A cleaning robot runs close along walls. At each end of its steel squeegee bar a free-turning roller must meet the wall before the steel does, and roll along it without leaving a mark.

- Spindle: upright, 11.9 mm across. It has an 18 mm shoulder at the bottom, the datum. A clamped washer, 28 mm across, sits 51.1 mm higher.
- The bar's steel end lies 31 mm outboard of the spindle, and its top 5 mm below the datum. The roller should lead the steel by at least 3 mm.
- Other metal on the bar comes no nearer to the spindle's axis than 55 mm.
- Design load: 625 N from the side.
- It runs wet, gets no grease and turns only now and then.
- 1,200 a year.

Acetal slides on steel without grease, takes up hardly any water and doesn't mark walls, so the roller needs no separate bearing. At this number it is turned from bar rather than moulded.

The tread is 72 mm across and leads the steel end by 36 − 31 = 5 mm. It is bevelled above and below to 62 mm, so no sharp edge meets the wall.

The rim is only 36 mm high, but a 16 mm neck carries the bore on up to 50.7 mm. That fills the spindle between shoulder and washer with 0.4 mm of play, without a spacer, and keeps the roller from tilting. The 12.1 mm bore is reamed. A 625 N push presses on it with 625 / (11.9 × 50.7) = 1 MPa on average.

CAD program (build123d, mm):

```python
"""Tip roller."""

import math
from build123d import *

Z = Vector(0, 0, 1)
ROLLER = (72, 60, 36)


def outline(corners, grow=0):
    """A face through corners (u, v) or (u, v, radius), with every side moved out by grow."""
    points = [Vector(*c[:2]) for c in corners]
    hand = math.copysign(1, sum(a.cross(b).Z for a, b in zip(points, points[1:] + points[:1])))
    runs = []
    for k, corner in enumerate(corners):
        come, go = (points[k] - points[k - 1]).normalized(), (points[(k + 1) % len(points)] - points[k]).normalized()
        turn = math.atan2(come.cross(go).Z, come.dot(go))
        tip = points[k] + (come + go).cross(Z) * (hand * grow / (1 + come.dot(go)))
        r = max(corner[2] + grow * math.copysign(1, turn * hand), 0.5) if corner[2:] and corner[2] else 0
        leg = r * math.tan(abs(turn) / 2)
        runs.append([tip - come * leg, tip + (go - come).normalized() * (r / math.cos(turn / 2) - r), tip + go * leg] if r else [tip])
    runs = runs if hand > 0 else [run[::-1] for run in runs[::-1]]
    edges = []
    for run, after in zip(runs, runs[1:] + runs[:1]):
        edges += [Edge.make_three_point_arc(*run)] if run[1:] else []
        edges += [Edge.make_line(run[-1], after[0])] if (run[-1] - after[0]).length > 1e-6 else []
    return Face(Wire(edges))


def spun(profile):
    """A solid of revolution about z from corners (radius, z)."""
    return Solid.revolve(Plane.XZ * outline(profile), 360, Axis.Z)


ROLLER_TOP, ROLLER_HUB = 111, (38, ROLLER[2] + 1.5)
ROLLER_PROFILE = [(6.05, 0), (31, 0), (31, 4), (ROLLER[0] / 2, 6), (ROLLER[0] / 2, ROLLER[2] - 8), (31, ROLLER[2] - 6), (31, ROLLER[2] - 1), (30, ROLLER[2]),
                  (ROLLER_HUB[0] / 2, ROLLER[2]), (ROLLER_HUB[0] / 2, ROLLER_HUB[1]), (8, ROLLER_HUB[1]), (8, ROLLER_TOP - ROLLER[1] - 0.3), (6.05, ROLLER_TOP - ROLLER[1] - 0.3)]

with BuildPart() as roller:
    add(spun(ROLLER_PROFILE))

result = roller.part
```
